In a robot's welded aluminium upright, this piece joins a round tube below, 130 mm outside with a 4 mm wall, to a rectangular box above, 100 × 76 mm outside on the same axis, whose hollow is 74 × 46 mm. Two roller chains run up through the joint, and their strands fill a space of 66 × 35 mm about the axis, longer along the box's long side. The joint passes up to 500 N m, in twist or in bending, and 40 are needed a year.

A round wall can't be welded straight to a rectangular one, so a flat plate goes between. It is the same 6061 aluminium as its neighbours, 10 mm thick and laser-cut, with nothing to machine.

The box's corners lie 63 mm from the axis, right over the tube's wall between 61 and 65 mm. There the load passes straight down; along the box's sides the plate carries it across to the tube.

The disc is 146 mm across. It stands 8 mm out all round the tube, which gives a fillet weld a ledge to lie on, and the box is welded on top in the same way.

The window is 76 × 44 mm with 5 mm corners. The chains pass with about 5 mm on each side, and the plate stays closed everywhere else.

The model, in CadQuery:

```python
"""Upright collar."""

import cadquery as cq

CHAIN_WAY_X = 38
CHAIN_WAY_Y = 23
UPRIGHT_COLLAR_D = 146
UPRIGHT_COLLAR_T = 10


def chain_window(z, height):
    return (
        cq.Workplane("XY", origin=(0, 0, z))
        .rect(2 * CHAIN_WAY_X, 2 * CHAIN_WAY_Y - 2)
        .extrude(height)
        .edges("|Z")
        .fillet(5)
    )


result = (
    cq.Workplane("XY")
    .circle(UPRIGHT_COLLAR_D / 2)
    .extrude(UPRIGHT_COLLAR_T)
    .cut(chain_window(0, UPRIGHT_COLLAR_T))
)
```
